Inside a robot's forearm, this shaft carries a servo motor's torque forward to a gear pinion. At each end it sits in the steel hub of a jaw coupling: bore 25 H6, 25 mm deep, 40 mm outside. The hubs' jaw-side faces are 721 mm apart, and nothing supports the shaft between them. It turns at up to 4,580 rpm, passes 12 Nm steadily and 36 Nm at peak, and reverses often without slip or play. The space is dry and closed. Each robot has two, so 200 are needed a year.

Whirling decides the section. A 25 mm tube with a 19 mm bore, 721 mm long, first whirls at about 7,200 rpm, well above the 4,580 it runs at. A solid 25 mm bar would whirl at about 5,700 rpm, because its extra metal adds more weight than stiffness.

Torque is easy: 36 Nm gives 18 MPa of shear in the tube.

Keyways would cut into a 3 mm wall and could work loose under reversal. Instead the outside is ground to 25.04 mm and the hubs go on warm. At a friction of 0.12 that grips about 160 Nm in a bore of 25.00 mm. In the widest bore that H6 allows, 25.013 mm, 0.027 mm of interference is left and grips about 110 Nm, still three times the peak.

The shaft is therefore a plain length of C45 precision tube, sawn and centreless-ground, with no turned steps.

CAD program (OpenSCAD, mm):

```openscad
// Connecting shaft.

$fn = 96;

SHRINK = 0.04;  // on the shaft's diameter, for hubs that go on warm
REAR_MOTOR_REACH = 40;
FOREARM_REAR = -178;
BEARING_PLATE_X = 660;

PINION_TAIL = -45;
JAW_GAP = 16;
ROD_D = 25;
ROD_BORE = 19;  // first whirl at 7200 rpm; it runs to 4580
ROD_X = FOREARM_REAR + REAR_MOTOR_REACH + JAW_GAP;
ROD_LENGTH = BEARING_PLATE_X + PINION_TAIL - JAW_GAP - ROD_X;
d = ROD_D + SHRINK;
bore = ROD_BORE;
length = ROD_LENGTH;
eps = 0.01;

difference() {
    cylinder(d = d, h = length);
    translate([0, 0, -eps])
        cylinder(d = bore, h = length + 2 * eps);
}
```
